On a travelling carriage, a pinion runs on a fixed rack under a plastic hood. The hood is open below, between the carriage's end plate and the rack. This part closes most of that opening against fingers.

Datum: the pinion shaft's axis where it leaves the end plate's outer face.

- The end plate is 9.5 mm steel and extends well below the shaft.
- The pinion's teeth reach 32 mm from the axis.
- The hood's side walls are 36 mm to each side; its lower edge is 45 mm below the axis.
- The rack's fixed support begins 27.9 mm out from the plate, with its top 50 mm below the axis. The part travels past it and must not touch.
- A screw head, fitted from above, comes within 29.5 mm of the axis on one side.
- Load: a fingertip. Ten a year.

A flat tab welded to the end plate is enough, because it carries only a fingertip. It is laser-cut from 3 mm S235 and painted with the carriage.

It measures 56 x 24 mm. The 24 mm reach stops 3.9 mm short of the rack's support, which is room for the carriage to run past and still too tight for a finger. The half width of 28 mm leaves 1.5 mm beside the screw head, so that screw can go in after welding. Keeping the tab symmetrical means that it cannot be welded on the wrong way round, and it leaves 8 mm to each hood wall.

The tab's middle lies 48 mm below the shaft, just under the hood's edge and about 14 mm clear of the teeth.

CAD program (build123d, mm):

```python
"""Hood floor. The origin is in the tab's middle, 48 below the shaft's axis and 12 out from the end plate; x runs along the plate and z up."""

from build123d import *

T3 = 3.04
HOOD_FLOOR = (56, 24)


def block(xs, ys, zs, mode=Mode.ADD):
    """A box between two values on each axis; a single number is a centred width."""
    spans = [s if isinstance(s, tuple) else (-s / 2, s / 2) for s in (xs, ys, zs)]
    with Locations(tuple(sum(s) / 2 for s in spans)):
        Box(*(abs(b - a) for a, b in spans), mode=mode)


def make_hood_floor():
    with BuildPart() as floor:  # it closes most of the hood from below, and ends short of the screw head beside it
        block(*HOOD_FLOOR, (-T3 / 2, T3 / 2))
    return floor.part


result = make_hood_floor(*())
```
